- Closes the back of a rackmount computer case and carries its rear fittings. 3,000 a year, indoors.
- Datum: x from the centreline, y inward from this part's outer face, z from the case's lower edge.
- Tray: inner sides x = ±214, floor top z = 2. M3 countersunk holes at y = 7.5: in the sides at z = 18 and 152, in the floor at x = -170, -85, 0, 85, 170. Those at -85 and 0 go on into the card panel.
- The tray's sides have hems reaching in to x = ±212 and down to z = 169.7.
- Lid: underside z = 174.7; M4 screws from behind at x = ±111.5, z = 167.5.
- Card panel behind: sockets and cards show within x = -107.7 to 196.6, z = 13.8 to 125. Eight more M3 screws hold it, at (x, z) = (-81.5, 131), (46, 131), (173.5, 131), (-112, 102.5), (-112, 42), (205, 90), (205, 27.5) and (46, 8.1).
- Supply plate behind: four M3 screws at x = -194.5 and -132, z = 8.1 and 165.8; the supply's end must stay open.
- Warm air should also leave above the cards. One optional socket, 14 x 8, has M2 screws 20 apart, on a line 6.1 above its centre.

The wall is mostly openings, so its edges must make it stiff. I fold it from 1.0 mm DC01 steel with flanges on all four sides: 12.5 mm at the floor and sides, 6.5 mm under the lid. It is turret punched, which suits many holes at 3,000 a year, then powder coated with the earthing seats masked.

The side flanges stand 0.3 mm inside the tray so that the wall slides in, and end 1 mm below the hems. Extruded collars give the M3 screws 2 mm of thread. The two floor holes that serve the card panel are plain, so one screw clamps all three sheets. The lid's M4 screws get clinch nuts.

One window of 308.8 x 112.2 mm shows sockets and cards; another of 84.5 x 147.7 mm opens the supply. A 13.2 mm post remains between them. Above the card window, two fields of thirty 3 mm holes let warm air out. The optional socket has its rectangular cut-out and two countersunk holes.

The part in FreeCAD (millimetres):

```python
"""Rear wall."""

import FreeCAD as App
import Part
from FreeCAD import Vector

W = 430
H = 177
T, R = 1, 1  # sheet and inside bend radius; the brushed break of its cut edges is left off
BEND = R + T  # what a bend takes from an outside size
PLAY = 0.3  # between flanges that slide over each other
COLLAR = 1  # height of an extruded, tapped collar
SIDE = W / 2
INNER = SIDE - T - PLAY  # outside of the rear wall's side flanges
FLOOR = 2 * T  # top of the floor; the front panel's flange lies under it
HEM = 5
LID_Z = H - 2 * T - PLAY  # underside of the lid, which slides in under the front panel's flange
REAR_FLANGE = 12.5
REAR_LIP = 6.5
WINDOW_X, WINDOW_Z, WINDOW_R = (-107.8, 201), (12.8, 125), 8
VENT_D, VENT_PITCH, VENT_COUNT, VENT_X, VENT_Z = 3, (8.6, 8.2), (10, 3), (-62.5, 47), 151.6
PORT, PORT_AT, PORT_HOLE_PITCH, PORT_HOLE_Z = (14, 8), (166.5, 151.4), 20, 157.5
LOW_ROW = 8.1
PSU_WINDOW_X, PSU_WINDOW_Z = (-205.5, -121), (11, 158.7)  # its lower edge clears the supply's own lowest screw, at z = 16.2
PSU_SCREW_X, PSU_SCREW_Z = (-194.5, -132), 165.8
HIGH_ROW = 131
REAR_SCREW = (3, 0.5, 4, 7, 1.4)
LID_SCREW = (4, 0.7, 6, 8, 3.1)
FLUSH_SCREW = (3, 0.5, 5, 5, 0)
PORT_SCREW = (2, 0.4, 5, 4, 0)  # comes with the user's socket
CLEAR = 0.5  # a clearance hole over its screw
SINK = 0.7  # depth of a coined countersink, in thicknesses
NUTS = {3: (6.3, 1.5, 4.2), 4: (7.9, 2, 5.4)}

# places on the rear face as (x, z), on the side flanges as (y, z), on the floor flange as (x, y)
NUT_SEATS = [(46 + k * 127.5, HIGH_ROW) for k in (-1, 0, 1)]
MODULE_SEATS = [(-112, 102.5), (-112, 42), (205, 90), (205, 27.5), (46, LOW_ROW)]
PSU_SEATS = [(x, z) for x in PSU_SCREW_X for z in (LOW_ROW, PSU_SCREW_Z)]
LID_REAR_SEATS = [(x, 167.5) for x in (-111.5, 111.5)]
WALL_SIDE_SEATS = [(7.5, 18), (7.5, 152)]
WALL_FLOOR_SEATS = [(x, 7.5) for x in (-170, 85, 170)]
SILL_SEATS = [(x, 7.5) for x in (-85, 0)]  # through floor and rear wall into the module
PORT_SEATS = [(PORT_AT[0] + s * PORT_HOLE_PITCH / 2, PORT_HOLE_Z) for s in (-1, 1)]

X, Y, Z = Vector(1, 0, 0), Vector(0, 1, 0), Vector(0, 0, 1)


def block(xs, ys, zs):
    """A box between three pairs of faces."""
    return Part.makeBox(xs[1] - xs[0], ys[1] - ys[0], zs[1] - zs[0], Vector(xs[0], ys[0], zs[0]))


def edges_along(body, axis):
    """The straight edges of a box that run along an axis."""
    return [e for e in body.Edges if abs(e.tangentAt(e.FirstParameter).dot(axis)) > 0.9]


def bend(body, axis, radius):
    """Round the two edges along an axis at the low y side of a box."""
    middle = body.CenterOfMass.y
    return body.makeFillet(radius, [e for e in edges_along(body, axis) if e.CenterOfMass.y < middle])


def rear_holes(seats, diameter):
    """Cylinders through the sheet of the rear face."""
    return [Part.makeCylinder(diameter / 2, T, Vector(x, 0, z), Y) for x, z in seats]


def tap(body, seats, inwards, screw, depth):
    """Extruded, tapped collars, from the sheet's outside inwards."""
    collars = [Part.makeCylinder((screw[0] + T) / 2, depth, seat, inwards) for seat in seats]
    bores = [Part.makeCylinder(screw[0] / 2, depth, seat, inwards) for seat in seats]
    return body.multiFuse(collars).removeSplitter().cut(bores)


# wall with its floor flange and upper lip
x = INNER - BEND - R
wall = bend(block((-x, x), (0, REAR_FLANGE), (FLOOR, LID_Z)), X, BEND)
wall = wall.cut(bend(block((-x, x), (T, REAR_FLANGE), (FLOOR + T, LID_Z - T)), X, R))
wall = wall.cut(block((-x, x), (REAR_LIP, REAR_FLANGE), (LID_Z - T, LID_Z)))

# wall with its side flanges
low, high = FLOOR + BEND, LID_Z - HEM - T
sides = bend(block((-INNER, INNER), (0, REAR_FLANGE), (low, high)), Z, BEND)
sides = sides.cut(bend(block((T - INNER, INNER - T), (T, REAR_FLANGE), (low, high)), Z, R))
wall = wall.fuse(sides).removeSplitter()

# windows, vents and port
window = block(WINDOW_X, (0, T), WINDOW_Z)
wall = wall.cut(window.makeFillet(WINDOW_R, edges_along(window, Y)))
wall = wall.cut(block(PSU_WINDOW_X, (0, T), PSU_WINDOW_Z))
vents = [
    (
        x + (i - (VENT_COUNT[0] - 1) / 2) * VENT_PITCH[0],
        VENT_Z + (j - (VENT_COUNT[1] - 1) / 2) * VENT_PITCH[1],
    )
    for x in VENT_X
    for i in range(VENT_COUNT[0])
    for j in range(VENT_COUNT[1])
]
wall = wall.cut(rear_holes(vents, VENT_D))
port_x, port_z = [(at - size / 2, at + size / 2) for at, size in zip(PORT_AT, PORT)]
wall = wall.cut(block(port_x, (0, T), port_z))

# screw and nut holes
wall = wall.cut(rear_holes(PORT_SEATS, PORT_SCREW[3] - 2 * SINK * T))
sink_r = PORT_SCREW[3] / 2
wall = wall.cut([Part.makeCone(sink_r, 0, sink_r, Vector(x, 0, z), Y) for x, z in PORT_SEATS])
wall = wall.cut(rear_holes(NUT_SEATS + MODULE_SEATS + PSU_SEATS, REAR_SCREW[0] + CLEAR))
wall = wall.cut(rear_holes(LID_REAR_SEATS, NUTS[LID_SCREW[0]][2]))
wall = wall.cut(
    [Part.makeCylinder((FLUSH_SCREW[0] + CLEAR) / 2, T, Vector(x, y, FLOOR)) for x, y in SILL_SEATS]
)

# tapped collars
for s in (-1, 1):
    seats = [Vector(s * INNER, y, z) for y, z in WALL_SIDE_SEATS]
    wall = tap(wall, seats, Vector(-s, 0, 0), FLUSH_SCREW, T + COLLAR)
seats = [Vector(x, y, FLOOR) for x, y in WALL_FLOOR_SEATS]
wall = tap(wall, seats, Z, FLUSH_SCREW, T + COLLAR)

result = wall
Part.show(result)
```
